In a drone's folding arm, a sprung follower slides without turning and rides on a face cam. Your piece is that follower. Datum: z = 0 at the mouth of its socket, z toward the cam, +x toward the cam's crest at mid-fold.

The socket is 8.0 mm across with two flats 6.9 mm apart, square to x. It narrows by 0.15 mm down to its floor at z −8.3. A 2.95 mm pin runs through. The spring is 6.4 mm outside, 4.8 mm inside, and must be 6.7 mm long at the stops, where it gives 23 N.

The acetal cam has one lobe within 3.2 mm radius, inside a rim whose top is at z 0.15. At the stops, 88° either side of the crest, your contact must reach z 1.75 and meet ramps of 0.036 mm per degree, with a tip ±4° wide. The crest is at z 0.15. Keep off the rim throughout.

Silicone grease, hand speed. Quantity: 100,000 a year.

The cam is acetal, so I choose PA6-GF30: a different plastic, and stiff enough for a small tooth. It is injection moulded.

The spring's length puts the follower's back at z −1.6 at the stops. From there a single tooth reaches 3.35 mm to z 1.75. Its tip spans ±4°, and its flanks widen at 0.036 mm per degree, so that they lie flat on the cam's ramps at either stop. It stays within 3.1 mm radius, clear of the rim.

The disc is 7.8 mm across, with flats 6.7 mm apart, and slides freely in the socket while the flats take the cam's torque of about 47 N mm. At 1.2 mm thick its face stays 0.55 mm off the rim at the stops, so only the tooth carries the spring.

Behind it a hub, 4.75 mm across and 2.2 mm long, centres the spring. At the crest the hub's end is still 2.9 mm from the socket's floor. The 3.05 mm bore clears the pin.

The model, in CadQuery:

```python
"""Rear hinge follower."""

from math import cos, radians, sin, tan
import cadquery as cq

CAM_H = 3.85
CAM_SEAT = 4
CAM_R = 3.2
CAM_LEAD = 0.036
REAR_STROKE = 1.6
TOOTH_TIP = 4
FOLLOWER_D, FOLLOWER_FLATS, FOLLOWER_H, FOLLOWER_HUB, FOLLOWER_BACK = 7.8, 6.7, 1.2, (4.75, 2.2), -1.6  # its disc stays off the cam's rim to the foot of the ramps
RUN = 0.2
PIN_D = 3


def slope(angle):
    return tan(radians(angle))


def polar(r, angle):
    return r * cos(radians(angle)), r * sin(radians(angle))


def peg(d, length, draft=0.5, up=1):
    """A round boss from z = 0, d across at its wide end."""
    cone = cq.Solid.makeCone(d / 2, d / 2 - length * slope(draft), length, cq.Vector(0, 0, 0), cq.Vector(0, 0, up))
    return cq.Workplane(obj=cone)


def keyed(d, flats, height, draft=0.5):
    """A round plug with two flats."""
    return peg(d, height, draft).intersect(cq.Workplane("XY").rect(flats, 2 * d).extrude(height, taper=draft))


def ramps(low, high, wide, narrow):
    """A lobe about +x between two heights, whose helical flanks close in from one half angle to the other."""
    def fan(f):
        a = wide + (narrow - wide) * f
        z = low + (high - low) * f
        points = [*(polar(6, a * k / 2) for k in range(-2, 3)), polar(1, a), (0.3, 0), polar(1, -a)]
        return cq.Wire.makePolygon([cq.Vector(x, y, z) for x, y in points], close=True)
    return cq.Workplane(obj=cq.Solid.makeLoft([fan(k / 5) for k in range(6)]))


def cam_follower(stroke):
    """Its back is at z = 0, with a hub that holds the spring; the flanks of its teeth lie flat on the cam's steep ramps."""
    tip = CAM_SEAT - CAM_H + stroke - FOLLOWER_BACK
    tooth = ramps(FOLLOWER_H, tip, TOOTH_TIP + (tip - FOLLOWER_H) / CAM_LEAD, TOOTH_TIP).intersect(
        cq.Workplane("XY").circle(CAM_R - RUN / 2).extrude(5)
    )
    return (
        keyed(FOLLOWER_D, FOLLOWER_FLATS, FOLLOWER_H)
        .union(peg(FOLLOWER_HUB[0], FOLLOWER_HUB[1], up=-1))
        .union(tooth)
        .cut(cq.Workplane("XY").circle((PIN_D + 0.05) / 2).extrude(5, both=True))
    )


result = cam_follower(REAR_STROKE)
```
